A robot's forearm is a rectangular aluminium tube. Its rear end is left open while the cable is threaded, and this part then closes it. It also holds the forearm's circuit board. Datum: the tube's end, and the middle of its section.

- Tube: 86 wide, 67 high, 9 mm corners, 3 mm wall.
- Screw holes for M3, all 5 mm from the end: two in the top at ±27, and two in each side at 15.5 above and 16.5 below the middle.
- Board: 60 x 40 mm, holes 52 x 32 mm apart, facing into the tube. Its back may lie at most 15 mm inside the end. The elbow's motor starts 51 mm inside, and plugs and cables need the space between.
- IP65, with sealing compound in the joint.
- One for each of 40 robots a year.

Ten threads and a sealed fit ask for metal, so I mill it from a 6061 block in two set-ups.

A 3 mm flange has the tube's own outline and lands on its end, which gives the compound a flat joint. A plug goes 10 mm in, with 0.25 mm of play all round, so the screws 5 mm from the end meet the middle of its depth. Their holes would let water in behind the flange's joint, so each of these six screws gets compound under its head too.

Solid, the plug would be a heavy lump at the end of an arm. I cut a cross-shaped pocket 11.2 mm deep into it, down to a floor of 1.8 mm. Its arms run out to walls of 2.75 mm, and four solid corners remain. All six tube screws and all four board screws have their threads in those corners.

Posts 3 mm high put the board's back 13 mm inside the tube and keep its solder side clear of the metal.

The model, in CadQuery:

```python
"""Rear cap. Carries the forearm's board.

x runs into the tube, z up. The tube's end lies at x = -79, the middle of its section at y = 0, z = -7.5.
"""

import math
import cadquery as cq

PITCH = {2: 0.4, 2.5: 0.45, 3: 0.5, 4: 0.7, 5: 0.8, 6: 1, 8: 1.25, 10: 1.5, 12: 1}
JOINT_BOARD = (60, 40)
BOARD_INSET = 4
FOREARM_X, FOREARM_Y, FOREARM_Z, FOREARM_R, FOREARM_WALL = (-79, 121), 43, (-41, 26), 9, 3
PLUG_PLAY = FOREARM_WALL + 0.25  # from the tube's outside to what goes into it
FOREARM_MID, FOREARM_H = sum(FOREARM_Z) / 2, FOREARM_Z[1] - FOREARM_Z[0]
END_SCREW_X, END_SCREW_Z, TOP_SCREW_Y = (-74, 114), (8, -24), 27
REAR_PLUG, REAR_BOARD = -69, -66
UP = (0, 0, 1)
FORE = (1, 0, 0)


def corners(x, y, about=(0, 0)):
    return [(about[0] + s * x, about[1] + t * y) for s in (1, -1) for t in (1, -1)]


def at_x(x, points):
    return [(x, y, z) for y, z in points]


def oblong(width, height, start, end):
    """A block between two levels of x, about the middle of the tube's section."""
    return cq.Workplane("YZ", origin=(start, 0, FOREARM_MID)).rect(width, height).extrude(end - start)


def tapped(body, points, up, m, depth):
    """Blind tapped holes that open toward up."""
    core = m - PITCH[m]
    drilled = depth + 3 * PITCH[m]
    tip = core / 2 * math.tan(math.radians(31))
    tool = (
        cq.Workplane("XZ")
        .polyline([(0, 0), (m / 2, 0), (m / 2, -depth), (core / 2, -depth), (core / 2, -drilled), (0, -drilled - tip)])
        .close()
        .revolve(360, (0, 0), (0, 1))
        .val()
    )
    for p in points:
        body = body.cut(cq.Workplane(obj=tool.moved(cq.Location(cq.Plane(p, normal=up)))))
    return body


def board_holes(size, about=(0, 0)):
    x, y = size
    return corners(x / 2 - BOARD_INSET, y / 2 - BOARD_INSET, about)


def forearm_section(start, end, less=0):
    return oblong(2 * (FOREARM_Y - less), FOREARM_H - 2 * less, start, end).edges("|X").fillet(FOREARM_R - less)


def end_screws(x, side, less=0):
    return [(x, side * (FOREARM_Y - less), z) for z in END_SCREW_Z]


def top_screws(x, less=0):
    return [(x, s * TOP_SCREW_Y, FOREARM_Z[1] - less) for s in (1, -1)]


posts = board_holes(JOINT_BOARD, (0, FOREARM_MID))
pocket = (
    oblong(42, 55, FOREARM_X[0] - 1.2, REAR_PLUG)
    .union(oblong(74, 22, FOREARM_X[0] - 1.2, REAR_PLUG))
    .edges("|X")
    .fillet(4.2)
)
part = (
    forearm_section(FOREARM_X[0] - 3, FOREARM_X[0])
    .union(forearm_section(FOREARM_X[0], REAR_PLUG, PLUG_PLAY))
    .union(cq.Workplane("YZ", origin=(REAR_PLUG, 0, 0)).pushPoints(posts).circle(7 / 2).extrude(REAR_BOARD - REAR_PLUG))
    .cut(pocket)
)
part = tapped(part, top_screws(END_SCREW_X[0], PLUG_PLAY), UP, 3, 6)
part = tapped(part, at_x(REAR_BOARD, posts), FORE, 3, 6)
for s in (1, -1):
    part = tapped(part, end_screws(END_SCREW_X[0], s, PLUG_PLAY), (0, s, 0), 3, 6)

result = part
```
